Each foot of a walking robot has two storeys, 76 mm wide and 124 mm long. The part is the floor between them, and it also keeps a servo in its seat. One design must serve both feet, 20 pieces a year.

From the middle of the foot, y along it:

- End walls of printed PETG, 7 mm thick, stand above and below at y = ±58.5. Long M3 screws clamp them through (±31, ±58.5). The upper walls are 29 mm high.
- A printed drum, 75 mm outside and 2.5 mm thick, stands on the floor round the middle.
- The servo's case, 40.4 x 20 mm, stands up through the floor from x = −30.3 to 10.1. Its mounting ears lie just under the floor.
- Two 2.9 mm screws pass down at (14.65, ±5) through an ear into the servo's seat.
- The cable root sticks out of the case at x = 10.1, and the floor is lowered over it.
- One foot carries a bracket on M3 screws at (30, ±48).
- Servo stall torque is 1.5 N m. A 10 N m tilt of the leg changes each wall screw's pull by about 80 N.

The servo's ears need a stiff cover, and the four wall screws need a spacer that does not creep under their clamping. A flat aluminium plate does both. The printed upper walls in the same clamp still creep, so the wall screws must be tightened again after a day, with fresh thread lock. It is 1.9 mm 6061-T6, laser-cut and tumbled, with the full 76 x 124 mm outline so that the walls stand on it everywhere.

The servo's opening is 40.9 x 20.5 mm, 0.25 mm clear all round. It is too small for the ears, which stay trapped beneath. A slot 4.6 mm wide continues the opening to x = 14.6 and lets the cable root through as the deck goes on. It leaves 1.5 mm of metal to each of the two screw holes beside it.

Both feet get the bracket's holes, which avoids a second drawing. Four windows, 20 x 11 mm, lighten the ends between the walls and the drum.

The model, in build123d:

```python
"""Foot deck."""

from build123d import *

CELL = 76
PLATE = 1.9
M3_CLEAR = 3.4
FOOT_L = 124
FOOT_WALL = 7
WALL_Y, WALL_BOLT = (FOOT_L - FOOT_WALL) / 2, 31
REST_Y = 48
REST_BOLT_X = 30
FOOT_SERVO = dict(length=40.4, width=20, ears=54.5, holes=49.5, across=10, hole=4.4, up=10, down=26.7, axis=10.1, collar=13, collar_h=1.6, spline=5.9, top=16.6, horn=(20, 6, 2), screw=3)
WALL_BOLTS = [(x, y) for y in (WALL_Y, -WALL_Y) for x in (WALL_BOLT, -WALL_BOLT)]
CUT = Mode.SUBTRACT


def ear_holes(servo):
    middle = servo["axis"] - servo["length"] / 2
    return [(middle + side * servo["holes"] / 2, y) for side in (1, -1) for y in sorted({servo["across"] / 2, -servo["across"] / 2})]


def servo_room(servo, length="length"):
    with BuildSketch() as sketch:
        with Locations((servo["axis"] - servo["length"] / 2, 0)):
            Rectangle(servo[length] + 0.5, servo["width"] + 0.5)
    return sketch.sketch


def foot_plate():
    with BuildSketch() as sketch:
        RectangleRounded(CELL, FOOT_L, 1.5)
        with Locations(*WALL_BOLTS):
            Circle(M3_CLEAR / 2, mode=CUT)
        with GridLocations(26, 93, 2, 2):
            RectangleRounded(20, 11, 3, mode=CUT)
    return sketch.sketch


with BuildPart() as deck:
    with BuildSketch():
        add(foot_plate())
        add(servo_room(FOOT_SERVO), mode=CUT)
        with Locations((FOOT_SERVO["axis"], 0)):
            SlotOverall(9, 4.6, mode=CUT)  # passes the root of the servo's lead
        with Locations(*ear_holes(FOOT_SERVO)[:2], (REST_BOLT_X, REST_Y), (REST_BOLT_X, -REST_Y)):
            Circle(M3_CLEAR / 2, mode=CUT)
    extrude(amount=PLATE)

result = deck.part
```
